Screen, keyboard and mouse hang beside a bench machine on a single arm, which is welded at both ends.

- Machine end: a vertical steel plate, 60 mm high. The arm leaves it level, turned 30° from square.
- Far end: the flat back of an upright steel post, 110 mm wide and parallel to the arm. The post's middle is 313 mm from the plate, along the arm.
- On the post's front, two shelf bearers, 20 mm wide, sit 38 mm to either side of its middle. The arm should back both.
- Load: 80 N at the post, and a hand pressing with 100 N up to 223 mm beyond the post's middle and 226 mm in front of the arm.
- The shelves may not sway noticeably.
- 200 a year.

The hand presses well in front of the arm, so the arm is twisted as well as bent. A closed tube resists both, and S235 tube only has to be sawn.

At the machine end, bending is 100 x 536 + 80 x 313 = 79,000 N mm. In a 30 x 40 x 2 mm tube, standing on edge, that gives about 27 MPa. Size is therefore set by stiffness: the arm sags a few tenths of a millimetre and twists by less than 0.1°.

One end is mitred at 30° so that it meets the plate all round for the weld. The other is square and ends 48 mm past the post's middle, level with the outer side of the far bearer. Both bearers then push on tube, with the post's sheet only between them.

The model, in FreeCAD:

```python
"""Stand arm."""

import math
import FreeCAD as App
import Part
from FreeCAD import Vector

SLAB_W = 840
TUBE_WALL = 2
STAND_AT = (690, 104, 280)
STAND_TURN = -30
STAND_T = 4
ARM = (30, 40)
ARM_END = 48
WALL_PLATE = (8, 132, 60)
ARM_Y = STAND_T + ARM[0] / 2
ARM_START = (SLAB_W / 2 + WALL_PLATE[0] - STAND_AT[0] + ARM_Y * math.sin(math.radians(STAND_TURN))) / math.cos(math.radians(STAND_TURN))


def rounded_bar(w, h, r, a, b):
    """A bar along X from a to b, centred on the axis, with its long edges rounded."""
    bar = Part.makeBox(b - a, w, h, Vector(a, -w / 2, -h / 2))
    return bar.makeFillet(r, [e for e in bar.Edges if abs(e.BoundBox.XLength - (b - a)) < 0.01])


(w, h), skew = ARM, math.tan(math.radians(STAND_TURN))
arm = rounded_bar(w, h, 1.5 * TUBE_WALL, ARM_START - w, ARM_END)
arm = arm.cut(rounded_bar(w - 2 * TUBE_WALL, h - 2 * TUBE_WALL, TUBE_WALL / 2, ARM_START - w, ARM_END))

corners = [(ARM_START + w * skew, w), (ARM_START - w * skew, -w), (ARM_START - 2 * w, -w), (ARM_START - 2 * w, w)]
outline = Part.makePolygon([Vector(x, y, -h) for x, y in corners + corners[:1]])
arm = arm.cut(Part.Face(outline).extrude(Vector(0, 0, 2 * h)))

result = arm
Part.show(result)
```
